Liquid from a cracked tube that misses the tray must be caught at the bottom of the shaker's chamber, above the electrics. The chamber's inner faces are at x = ±140.5, y = −98.5 and y = 116.5, with 36.5 mm radii at the front. A 32 mm guide tube rises through the bottom at (0, 10) and can move 4 mm any way with the floating drive. A rubber bellows with a 99 mm flange surrounds it, held by four M4 screws at 28 mm each way from its centre. The machine's top below has M4 nuts at x = ±88, y = −52 and 72, which hold the chamber down and earth it, and an M12 cable gland belongs at (124, 40). The production rate is 300 machines a year, and cleaning is with 70% ethanol.

A flat sheet welded along its whole edge turns the chamber into a pan, and a flat bottom is easy to wipe. It is 1.5 mm DC01, cut by laser to the inside of the walls and powder coated after welding. It needs no bends.

The middle hole is 44 mm, so the 32 mm guide has 6 mm round it and still 2 mm when the drive has moved its full 4 mm. The bellows' 99 mm flange covers this hole and the four screw holes round it, which lie 39.6 mm from the centre.

The chamber's own screws pass 4.5 mm holes well outside the flange, where a screwdriver reaches them from above. They lie level with the floor, and left bare, even a shallow puddle that reaches a screw would run down the 0.25 mm gap round it, towards the electrics. So each screw gets a 3 mm wide bead of neutral-cure silicone all round its head and washer, laid once it is tight, so that the earth contact stays metal to metal. The tray hangs only 3.5 mm above the floor, so the bead is smoothed off no higher than the screw's head, which stands 2.7 mm high on its washer. Whoever takes the chamber off cuts the beads and lays new ones afterwards. Even with them this floor isn't meant to stand full. The gland gets a close 12.2 mm hole, and the same silicone round its foot.

The part in OpenSCAD (millimetres):

```openscad
// Chamber floor.

$fn = 96;

T = 1.5;
TOP_W = 284;
AXIS_Y = 10;  // the guide tube stands in the middle of the chamber
FRONT = -100;
BACK = 120;
CORNER_R = 38;
CHAMBER_SCREWS = [for (s = [-1, 1], y = [-52, 72]) [s * 88, y]];  // sealed round their heads with silicone, once tight
GLAND_AT = [124, 40];
ROOF_HOLE = 44;
BOOT_SCREWS = [for (x = [-28, 28], y = [-28, 28]) [x, y]];
INNER = TOP_W / 2 - T;

// Round holes in a plan.
module holes(places, d) {
    for (p = places)
        translate(p) circle(d = d);
}

// The plan inside the walls of chamber and lid.
module inside_walls(back) {
    corner_y = FRONT + CORNER_R;
    hull() {
        for (s = [-1, 1])
            translate([s * (TOP_W / 2 - CORNER_R), corner_y])
                circle(r = CORNER_R - T);
        translate([-INNER, corner_y])
            square([2 * INNER, back - corner_y]);
    }
}

linear_extrude(T)
    difference() {
        inside_walls(BACK - 2 - T);
        holes([[0, AXIS_Y]], ROOF_HOLE);
        translate([0, AXIS_Y]) holes(BOOT_SCREWS, 4.5);
        holes(CHAMBER_SCREWS, 4.5);
        holes([GLAND_AT], 12.2);
    }
```
